This skin closes the top of a drone's right outer wing panel from its root to span 491.4, where another skin takes over; the panel lifts 60 N at 3 g, and 24 are needed a year. Span runs from the root, chord from the root's leading edge and height from the panel's flat underside: the outer surface starts on the leading edge at chord 10 and height 15, rises at 30 degrees for 22 mm, bends 26 degrees at 45 mm radius, runs 2 mm, bends 16 degrees at 400 mm radius and then falls straight to the trailing edge at 267, and by span 577.5 this whole line has moved 4.7 mm aft and 10 mm down. The skin is trimmed to the panel's edges, which keep their height: by the same span its front edge has moved 22 mm aft and the trailing edge 42 mm forward. It bonds to 3 mm ribs every 83 mm from span 78, to a spar centred near chord 85 to 101 and to a rear spar ending at 203, behind which an aileron starts at span 81, in a cut-out that starts at 79.5; the root joint leans with 5 degrees of dihedral, and clear film can close openings.

The line only shifts along the span and never changes shape, so the surface bends one way only. A flat sheet can follow it: 1 mm plywood, laser-cut flat and then bent hot to the section. Bending first sets the tight 45 mm curve, which would otherwise pull on the glue.

Nose sheeting, rib strips and rear strip are one piece. That avoids lining up separate strips on every rib. The front is closed to just behind the spar, where it forms the top of a torsion box. Behind it are five windows as far as chord 186, to save weight, and film covers them. The strips over the ribs at span 161 to 410 are 14 mm wide, and the one over the rear spar is 17 mm.

The outboard edge lacks support as drawn, and needs a doubler. The last strip is only 5.4 mm wide and ends 0.1 mm short of the rib at span 493, so the rib alone would carry neither it nor the end of the torsion box's top. The rib's designer is therefore asked for a plywood doubler, 3 mm thick and 6 mm deep, on the rib's inboard face, flush with its top, from the leading edge to the spar and from the spar to the rear spar. It reaches from span 491.5 in to 488.5, which gives the skin 2.9 mm to bond to, about as much as a rib does. It must be glued on before the skin is.

Inboard of the aileron the sheet runs on to the trailing edge. The root is trimmed at 5 degrees, so that it meets the upright joint with an even gap.

CAD program (CadQuery, mm):

```python
"""Starboard upper skin."""

from math import atan, cos, degrees, radians, sin, tan
import cadquery as cq


def sind(angle):
    return sin(radians(angle))


def cosd(angle):
    return cos(radians(angle))


def tand(angle):
    return tan(radians(angle))


SKIN = 1  # sheeting
PLY = 3  # ribs
GLUE = 0.1
SEAM = 0.3  # between pieces that come apart
DIHEDRAL = 5
CHORD = 267
SKIN_START, NOSE_SLOPE = (10, 15), 30  # where the upper skin leaves the leading edge
CAMBER = [(22, 45, 26), (2, 400, 16)]  # the upper line: straight, then radius and angle of the bend
TAIL_SLOPE = sum(bend[2] for bend in CAMBER) - NOSE_SLOPE
WEB_AT, CAP = 85, (8, 3)
RIB_PITCH, FIRST_RIB = 83, 78
RIBS = [FIRST_RIB + k * RIB_PITCH for k in range(7)]
PANEL = RIBS[-1] + PLY / 2
LE_SWEEP, BOX_SWEEP = 22 / PANEL, 16 / PANEL
SLIDE = 20 / PANEL  # toward the tip the upper line slides down the nose's slope: the panel tapers and its skin still bends one way only
DRIFT = (LE_SWEEP - SLIDE * cosd(NOSE_SLOPE), -SLIDE * sind(NOSE_SLOPE))
TE_SWEEP = DRIFT[0] + DRIFT[1] / tand(TAIL_SLOPE)
CAP_STRIP, BAY_BACK = 14, 186
REAR_SPAR = 203
CUT_OUT = (RIBS[0] + PLY / 2, RIBS[5] - PLY / 2)


def camber(inset=0.0):
    """The points of the upper line, inset under the surface; each bend has a middle point."""
    y = SKIN_START[0] + inset * sind(NOSE_SLOPE)
    z = SKIN_START[1] - inset * cosd(NOSE_SLOPE)
    slope = NOSE_SLOPE
    points = [(y, z)]
    for straight, radius, angle in CAMBER:
        y, z = y + straight * cosd(slope), z + straight * sind(slope)
        points.append((y, z))
        r = radius - inset
        cy, cz = y + r * sind(slope), z - r * cosd(slope)
        for turned in (slope - angle / 2, slope - angle):
            y, z = cy - r * sind(turned), cz + r * cosd(turned)
            points.append((y, z))
        slope -= angle
    points.append((y + CHORD / 2 * cosd(slope), z + CHORD / 2 * sind(slope)))
    return points


def skin_section():
    top, under = camber(), camber(SKIN)
    return (
        cq.Workplane("YZ")
        .moveTo(*top[0])
        .lineTo(*top[1])
        .threePointArc(top[2], top[3])
        .lineTo(*top[4])
        .threePointArc(top[5], top[6])
        .lineTo(*top[7])
        .lineTo(*under[7])
        .lineTo(*under[6])
        .threePointArc(under[5], under[4])
        .lineTo(*under[3])
        .threePointArc(under[2], under[1])
        .lineTo(*under[0])
        .close()
    )


def box_edge(span):
    return WEB_AT + CAP[0] / 2 + 2 + BOX_SWEEP * span


def bays(height):
    """The five open bays between the cap strips."""
    edges = [(a + CAP_STRIP / 2, b - CAP_STRIP / 2) for a, b in zip(RIBS[:5], RIBS[1:6])]
    edges[0] = (edges[0][0] + 2, edges[0][1])
    windows = cq.Workplane("XY")
    for a, b in edges:
        windows = windows.polyline([(a, box_edge(a)), (b, box_edge(b)), (b, BAY_BACK), (a, BAY_BACK)]).close()
    return windows.extrude(height)


def panel_plan(root, short, height):
    """The skin from above, with the aileron's cut-out and the bays."""
    end = CUT_OUT[1] - GLUE  # this edge needs a doubler on the sixth rib's inboard face
    outline = [
        (root, LE_SWEEP * root),
        (end, LE_SWEEP * end),
        (end, REAR_SPAR),
        (CUT_OUT[0], REAR_SPAR),
        (CUT_OUT[0], CHORD - short + TE_SWEEP * CUT_OUT[0]),
        (root, CHORD - short + TE_SWEEP * root),
    ]
    return cq.Workplane("XY").polyline(outline).close().extrude(height).cut(bays(height))


SKIN_WAY = cq.Vector(1, *DRIFT)


def make_port_upper_skin():
    """Nose box, cap strips and rear strip in one sheet, as far as the aileron's end."""
    section = cq.Face.makeFromWires(skin_section().val())
    sheet = cq.Workplane(obj=cq.Solid.extrudeLinear(section, SKIN_WAY * (PANEL + 5)))
    behind_front = (
        cq.Workplane(cq.Plane((0, SKIN_START[0] + GLUE, SKIN_START[1]), (1, 0, 0), (0, cosd(NOSE_SLOPE), sind(NOSE_SLOPE))))
        .rect(2000, 2000)
        .extrude(1000)
        .rotate((0, 0, 0), (0, 0, 1), degrees(atan(LE_SWEEP)))
    )
    outboard_of_root = (
        cq.Workplane(cq.Plane((SEAM / cosd(DIHEDRAL), 0, 0), (0, 1, 0), (cosd(DIHEDRAL), 0, -sind(DIHEDRAL))))
        .rect(2000, 2000)
        .extrude(1000)
    )
    return sheet.intersect(panel_plan(-5, GLUE, 50)).intersect(behind_front).intersect(outboard_of_root)


result = make_port_upper_skin().mirror("YZ")
```
